The connector panel of our RF matching box has a spare window, 14 mm wide and 42 mm high, for an optional connector. Our boxes leave without that option, so we need something to close the window from behind, against fingers and stray RF.

Take the window's centre as datum. The panel is 2 mm thick and has four 3.4 mm holes round the window, 20 mm apart across and 52 mm apart in height. M3 screws come through them from outside, and nobody should have to hold loose nuts inside the case. Behind the panel, a flange stands 20 mm to one side of the centre, a nut begins 32 mm above it, and an earth bolt's head begins 38 mm below it.

The part carries no load beyond a push from a finger. It must make electrical contact with the panel. The room is at 5 to 40 C. Plan for 300 a year.

A flat plate is enough, since it only has to cover a hole and touch the panel round it. It is laser-cut from 2 mm aluminium 5052-H32. A conductive conversion coat lets it close the shield electrically, which an anodised face would not.

At 30 x 62 mm it overlaps the window by 8 mm at each side and 10 mm at each end. It still stays 5 mm clear of the flange, 1 mm clear of the nut above and 7 mm clear of the earth bolt's head.

Four 4.2 mm holes on 20 x 52 mm take clinched M3 nuts. The nuts stay with the plate, so it goes on as one piece, and they give more thread than the four turns that 2 mm of sheet would hold. Each hole is 5 mm from both edges, which keeps the whole 6.3 mm nut on the plate. The corners have a 2 mm radius.

The model, in CadQuery:

```python
"""Blanking plate."""

import cadquery as cq

T = 2
SMALL_NUT_HOLE = 4.2
BLANK = (30, 62)
BLANK_PITCH = (20, 52)

plate = (
    cq.Workplane("XY")
    .box(*BLANK, T, centered=(True, True, False))
    .translate((0, 0, -T))
    .edges("|Z")
    .fillet(2)
)
drills = (
    cq.Workplane("XY", origin=(0, 0, -2 * T))
    .rarray(*BLANK_PITCH, 2, 2)
    .circle(SMALL_NUT_HOLE / 2)
    .extrude(3 * T)
)
plate = plate.cut(drills)

result = plate
```
